The moving head of a dispensing machine is narrow below and wide above. I need the right-hand wall of the narrow part, seen from the front, including the step out to the wide part. 120 a year.

Measure forward from the rear face of the head's base plate, up from the lower fixing point, and sideways from the middle. The base plate is 16 mm thick, with its edge at 108.5. It has M4 threads 8 mm forward, at heights 0 and 113. A slide 204 mm wide moves inside. The upper side panel's inner face is at 138.5, and it starts at height 131. The front panel's face is 98 forward and ends at -13. Its lower screw on this side goes into a 5 mm tab welded to the wall's inner face, 91.5 to 96.5 forward and from -8 to 18 high. A wide bar, from 86 to 110 forward, rises under the wall to -23; the valve clamps on it stand higher, up to -17 at 98 forward. The head brakes sideways at 22 m/s2 with the side panel, about 0.5 kg, and half of the front panel's 1.5 kg hanging on this part.

Wall and step are one piece of 1.5 mm DC01 with a single bend. The wall lies flat on the base plate's edge, held by two M4 screws through 4.5 mm holes, and leaves 6.5 mm to the slide inside. At height 131 it turns outward by 28.5 mm, and the side panel is welded to that edge. The front panel's tab is welded inside the wall.

The load is only (0.5 + 1.5 / 2) x 22 = 27.5 N, so thin sheet is enough, and the bend stiffens the top edge.

The lower edge slopes. At the front it ends at -13, level with the front panel; at the base plate it reaches down to -54 to hide more of the drive. Where the bar's rear edge comes up, 86 mm forward, the sheet ends at -18, so the raised bar passes 5 mm below; its valve clamps pass 4 mm below the front corner. A straight edge at -54 would hit it. The sheet is laser-cut, folded and powder-coated after welding.

The model, in build123d:

```python
"""Right cheek, in the machine's frame: x runs rearward, y to the left seen from the front, z up.

The base plate's rear face is at x = 600, the head's middle at y = 0, the lower fixing point at z = 1025.
"""

from build123d import *

THIN = 1.5
HEAD_FRONT = 502
HEAD_STEP = 1156
HEAD_CHIN = 1012
HEAD_HALF = 140
CHEEK_HALF = 110
CHEEK_LOW, CHEEK_SCREW_Z = 971, (1025, 1138)
Z_FACE_X = 584
PLATE = 16
CLEAR = {3: 3.4, 4: 4.5, 5: 5.5, 6: 6.6, 8: 9, 10: 11}
X, Y, Z = Vector(1, 0, 0), Vector(0, 1, 0), Vector(0, 0, 1)
CUT = Mode.SUBTRACT


def middle(span):
    return (span[0] + span[1]) / 2


Z_BASE_X = (Z_FACE_X, Z_FACE_X + PLATE)


def bosses(d, length, points, way, mode=Mode.ADD):
    with Locations(*[Plane(p, z_dir=way) for p in points]):
        Cylinder(d / 2, length, align=(Align.CENTER, Align.CENTER, Align.MIN), mode=mode)


def holes(d, depth, points, way):
    bosses(d, depth, points, way, CUT)


def across(way, at):
    """The sketch plane across an axis: (y, z) across X, (x, z) across Y, (x, y) across Z."""
    return Plane.YZ.offset(at) if way == X else Plane.XZ.offset(-at) if way == Y else Plane.XY.offset(at)


def prism(outline, way, span, mode=Mode.ADD, radii=()):
    """An outline drawn along an axis; radii: (corner, radius)."""
    with BuildSketch(across(way, min(span))) as section:
        Polygon(*outline, align=None)
        for corner, radius in radii:
            fillet(section.vertices().sort_by_distance((*corner, 0))[0], radius)
    extrude(section.sketch, abs(span[1] - span[0]), dir=way, mode=mode)


def folded(line, t, way, span):
    """Sheet bent along a line; the metal lies to the line's left."""
    points = [Vector(p) for p in line]
    runs = [(b - a).normalized() for a, b in zip(points, points[1:])]
    other, radii = [], []
    for point, before, after in zip(points, [runs[0], *runs], [*runs, runs[-1]]):
        twin = point + Z.cross(before + after) * (t / (1 + before.dot(after)))
        other.append((twin.X, twin.Y))
        if abs(turn := before.cross(after).Z) > 1e-6:
            radii += [((point.X, point.Y), 2 * t if turn > 0 else t), (other[-1], t if turn > 0 else 2 * t)]
    prism([*line, *other[::-1]], way, span, radii=radii)


def make_left_cheek():
    with BuildPart() as cheek:
        folded([(CHEEK_HALF, CHEEK_LOW), (CHEEK_HALF, HEAD_STEP), (HEAD_HALF - THIN, HEAD_STEP)], THIN, X, (HEAD_FRONT, Z_BASE_X[1]))
        prism([(HEAD_FRONT, CHEEK_LOW), (Z_BASE_X[1], CHEEK_LOW), (HEAD_FRONT, HEAD_CHIN)], Y, (0, HEAD_HALF), CUT)
        holes(CLEAR[4], THIN, [(middle(Z_BASE_X), CHEEK_HALF, z) for z in CHEEK_SCREW_Z], -Y)
    return cheek.part


left = make_left_cheek()
with BuildPart() as cheek:
    mirror(left, Plane.XZ)

result = cheek.part
```
